Each rocker of a small towing robot turns on a 20 mm pin. A plate inboard holds one end of the pin; this part holds the outer end, below the frame's side rail.

Datum: pin axis; y aft, z up; x outboard from the robot's middle.
- Side rail: 30 x 30 tube, inner wall at x 205, z 154 to 184.
- A frame crossbar ends at the rail from y -47 to -17, z 154 to 162.
- The rocker's bearing flange turns inside x 195; the drive wheel's inner face is at x 219.
- Round the pin, a 28 mm shim ring, 1.5 thick as drawn, lies between the rocker and this part's inner face and passes the side load to it.
- A 4 mm keeper plate enters the pin's groove from above, on the outer side. It has two 6.6 holes 22 apart, 23 above the pin.
- Loads at the pin: 1,500 N upward, 1,100 N fore and aft, 500 N along the pin.
- The pin must line up with its inboard support after the frame is welded.

Yearly need: 120.

The side load decides the thickness. 500 N along the pin, 154 mm below the rail, bends the plate the weak way: at the rail it is 72 mm wide, and in 8 mm that gives 77 N m / 773 mm3 = 100 MPa. S235 carries it.

The plate fills x 197 to 205, flat against the rail's inner wall and 2 mm clear of the bearing flange. It laps the rail by 22 mm for the weld. The front edge stops at y -15, just behind the crossbar. The rear edge spreads from y 22 to 67 toward the top, where the fore-and-aft moment grows. At the foot of that spread the plate is 40 mm wide and sees 1,100 x 80 / 2,180 = 40 MPa from that moment. The side load adds 500 x 80 / 431 = 93 MPa there and the upward load 1,500 / 323 = 5 MPa. Together that is 138 MPa, the most anywhere in the plate, and S235 carries that too.

The blank is laser cut with the pivot hole at 18 mm and the keeper's two holes at 5 mm; the program draws them at their finished 20 and 6. The pivot hole is bored out and reamed in line with the inboard one after welding, and the two M6 holes for the keeper are tapped then too.

The part in build123d (millimetres):

```python
"""Hanger. The origin is on the pin axis, at the inner face; here x is aft, y up and z outboard, as on the robot's left. The same plate serves both sides."""

from build123d import *

SIDES = (1, -1)  # aft and fore of the pin
TUBE = 30
BASE_Z = 226
HANGER_T = 8
KEEPER_PITCH = 22
KEEPER_RISE = 23
PIVOT_Z = 72
PIVOT_D = 20

top = BASE_Z + TUBE - 8 - PIVOT_Z
with BuildPart() as hanger:
    with BuildSketch() as outline:
        Polygon((-22, -22), (22, -22), (22, 80), (67, top), (-15, top), align=None)
        fillet(outline.vertices().group_by(Axis.Y)[0], 18)
        Circle(PIVOT_D / 2, mode=Mode.SUBTRACT)
        with Locations(*[(s * KEEPER_PITCH / 2, KEEPER_RISE) for s in SIDES]):
            Circle(6 / 2, mode=Mode.SUBTRACT)
    extrude(amount=HANGER_T)

result = hanger.part
```
